An outdoor electrical cabinet needs the upper of its two front covers; 1,200 a year. Sizes run from the cabinet's middle (x), and from the lower cover's lower edge (z) and outer face.

- Shed rain over the lower cover, 758 wide, which ends at z 804.
- Tuck behind the roof's skirt, which ends at z 1,725, 8 mm in front of the face.
- Close onto the cabinet's flanges, 17 behind the face. Their upturned lips, at x ±357.5, reach the back of the face and make gutters for rain that enters nearer the sides. Stay within the roof's 767 width.
- Take 1/4 in screws at x ±369, z 872 and 1,660.5.
- Frame a flush door: x -283 to 71.5, z 830 to 1,060. Its hinge knuckles, 7.2 across and 35 long, lie on x 73 at z 871.5 and 1,032.5.
- Carry the door's fittings, spot-welded on: two hinge leaves, a rain gutter behind each side of the opening (z 819 to 1,072), a sill behind its lower edge, and a drip hood over it (x -298 to 105, z 1,062 to 1,091). An apron welded to the gutters sheds their water out under the lap, over the lower cover.
- Carry two lift handles at z 1,125 and 1,634, each on four 4.8 rivets at ±63.5 × ±12.7. One may be pulled up with 200 N.
- Pass 2 × 27 seal tabs at (-371, 1,334) and (371, 1,291), with 4.8 rivets for their hasps at (-363, 1,301) and (363, 1,324).

The cover must shed water, stay flat and lift off by hand. I fold it from 1.5 mm galvanised sheet and powder-coat it. At 1,200 a year, laser and brake need no large press tool.

Side rims 17 deep stiffen it and end on the flanges. The face runs up to z 1,740, so that its top 15 mm lie behind the roof's skirt. At the bottom a joggle steps the sheet out by 3 mm, so that it laps the lower cover by 16 mm with 1.5 mm between the faces. Narrow slits part the joggle from the side rims, so each can be bent without tearing the other.

The door opening is 360.5 × 235, which leaves 3 mm at each side, 1 below and 4 above. Two notches in its right edge, 2.8 deep and 41 high, clear the hinge knuckles. Screw holes are 7 mm and rivet holes 5; the seal tabs pass slots of 3 × 30.

CAD program (build123d, mm):

```python
"""Upper cover."""

import math
from functools import cache
from build123d import *

FLANGE_Y = -437
RIVET_HOLE = 5
SCREW_HOLE = 7
FACE_Y, COVER_T, COVER_HALF = -454, 1.5, 379
COVER_RIM = FLANGE_Y - FACE_Y
UPPER_TOP = 1740
LAP_Z, LAP_KNEE, LAP_ROOT, LAP_OUT = 788, 809, 816, 3
SCREW_X = 369
UPPER_SCREWS = [(s * SCREW_X, z) for z in (872, 1660.5) for s in (-1, 1)]
UPPER_HANDLES = (1125, 1634)
HANDLE_HOLES = [(i * 63.5, j * 12.7) for i in (-1, 1) for j in (-1, 1)]
SEALS = [(33, 18.5, 90, 0), (-363, 1301, 0, 8), (363, 1324, 180, 13)]
TAB_T = 2
TAB_W = 27
TAB_AT = (-8, 33)
OPENING_X, OPENING_Z = (-286, 74.5), (829, 1064)
HINGE_X = 73
HINGE_Z = (871.5, 1032.5)
KNUCKLE_R = 2.1
HINGE_L = 35
SPOT_D, SPOT_DEEP = 6, 0.2  # the dimple that a spot weld leaves
JAMB_SPOTS = [(-295, z) for z in (848, 913, 937, 999, 1046)] + [(106, 873 + 41 * i) for i in range(5)]
SILL_SPOTS = [(x, 823) for x in (-234, -180, 41)]
LEAF_SPOTS = {side: [(HINGE_X + side * 12, h) for z in HINGE_Z for h in (z - 9, z + 9)] for side in (-1, 1)}


def shifted(points, by):
    return [(x + by[0], y + by[1]) for x, y in points]


def band(points, radius, offsets):
    """The strip between two offsets (to the left) of a line through points, whose corners have that radius."""
    points = [Vector(p) for p in points]
    ways = [(b - a).normalized() for a, b in zip(points, points[1:])]
    lefts = [way.rotate(Axis.Z, 90) for way in ways]
    with BuildSketch() as section:
        with BuildLine():
            for off in offsets:
                last = points[0] + lefts[0] * off
                for corner, before, after in zip(points[1:], lefts, lefts[1:]):
                    hand, middle = math.copysign(radius, before.cross(after).Z), (before + after).normalized()
                    centre = corner + middle * (hand / middle.dot(before))
                    arc = [centre + side * (off - hand) for side in (before, middle, after)]
                    Line(last, arc[0])
                    ThreePointArc(*arc)
                    last = arc[2]
                Line(last, points[-1] + lefts[-1] * off)
            for end in (0, -1):
                Line(*[points[end] + lefts[end] * off for off in offsets])
        make_face()
    return section.sketch


def folded(points, t, r=None):
    """The section of a sheet along its middle line; the inner bend radius is one thickness unless given."""
    return band(points, (r or t) + t / 2, (-t / 2, t / 2))


def patch(xs, ys, r=0):
    """A rectangle between two pairs of limits."""
    with BuildSketch() as sketch:
        with Locations((sum(xs) / 2, sum(ys) / 2)):
            Rectangle(abs(xs[1] - xs[0]), abs(ys[1] - ys[0]))
        if r:
            fillet(sketch.vertices(), r)
    return sketch.sketch


def circles(d, points=((0, 0),)):
    with BuildSketch() as sketch:
        with Locations(*points):
            Circle(d / 2)
    return sketch.sketch


def about(size, middle=0):
    return middle - size / 2, middle + size / 2


def along(axis, sketch, limits, mode=Mode.ADD):
    """Extrudes a sketch between two limits. Along X it lies in (Y, Z), along Y in (X, Z), along Z in (X, Y)."""
    low, high = sorted(limits)
    plane = {"X": Plane.YZ.offset(low), "Y": Plane.XZ.offset(-high), "Z": Plane.XY.offset(low)}[axis]
    extrude(plane * sketch, high - low, dir=plane.z_dir, mode=mode)


def cut(axis, sketch, limits):
    along(axis, sketch, limits, Mode.SUBTRACT)


def boss(d, z0, z1, points=((0, 0),), draft=1, mode=Mode.ADD):
    """Drafted round bosses or cored holes: d across at z0, narrower toward z1."""
    radii = d / 2, d / 2 - abs(z1 - z0) * math.tan(math.radians(draft))
    with Locations(*[(x, y, (z0 + z1) / 2) for x, y in points]):
        Cone(*(radii if z1 > z0 else radii[::-1]), abs(z1 - z0), mode=mode)


def cover_section(half, out=0):
    x, z = half - COVER_T / 2, out - COVER_T / 2
    return folded([(-x, -COVER_RIM), (-x, z), (x, z), (x, -COVER_RIM)], COVER_T)


def pierce_cover(screws, handles, seals):
    """The holes for a cover's screws, lift handles and sealing hasps."""
    through = (-COVER_T, 0)
    cut("Z", circles(SCREW_HOLE, screws), through)
    cut("Z", circles(RIVET_HOLE, [p for z in handles for p in shifted(HANDLE_HOLES, (0, z))]), through)
    for x, z, way, _ in seals:
        cut("Z", circles(RIVET_HOLE, [(x, z)]), through)
        cut("Z", Pos(x, z) * Rot(0, 0, way) * patch(about(TAB_T + 1, TAB_AT[0]), about(TAB_W + 3, TAB_AT[1])), through)


def dimples(points, face=0):
    boss(SPOT_D, face, face - SPOT_DEEP, points, draft=75, mode=Mode.SUBTRACT)


@cache
def make_upper_cover(welded=True):
    """Its lower edge is joggled out to lap the lower cover.

    It is drawn lying down: Y is the brief's z, and Z runs outward from the lower cover's outer face."""
    m, flat = -COVER_T / 2, COVER_HALF - 2 * COVER_T
    with BuildPart() as cover:
        along("Y", cover_section(COVER_HALF), (LAP_KNEE - 0.5, UPPER_TOP))
        cut("Z", patch(about(2 * flat), (LAP_Z, LAP_ROOT + 2)), (-COVER_T, 0))  # a slit frees the joggle from each rim
        along("X", folded([(LAP_Z, LAP_OUT + m), (LAP_KNEE, LAP_OUT + m), (LAP_ROOT, m), (OPENING_Z[0], m)], COVER_T), about(2 * (flat - COVER_T)))
        along("Y", cover_section(COVER_HALF + LAP_OUT, LAP_OUT), (LAP_Z, LAP_KNEE - 2))
        pierce_cover(UPPER_SCREWS, UPPER_HANDLES, SEALS[1:])
        cut("Z", patch(OPENING_X, OPENING_Z), (-COVER_T, 0))
        notch_hinges()
        if welded:
            dimples(JAMB_SPOTS + SILL_SPOTS + LEAF_SPOTS[1])
    return cover.part


def notch_hinges(origin=(0, 0)):
    for z in HINGE_Z:
        cut("Z", patch(about(2 * (KNUCKLE_R + COVER_T) + 1.4, HINGE_X - origin[0]), about(HINGE_L + 6, z - origin[1])), (-COVER_T, 0))


result = make_upper_cover()
```
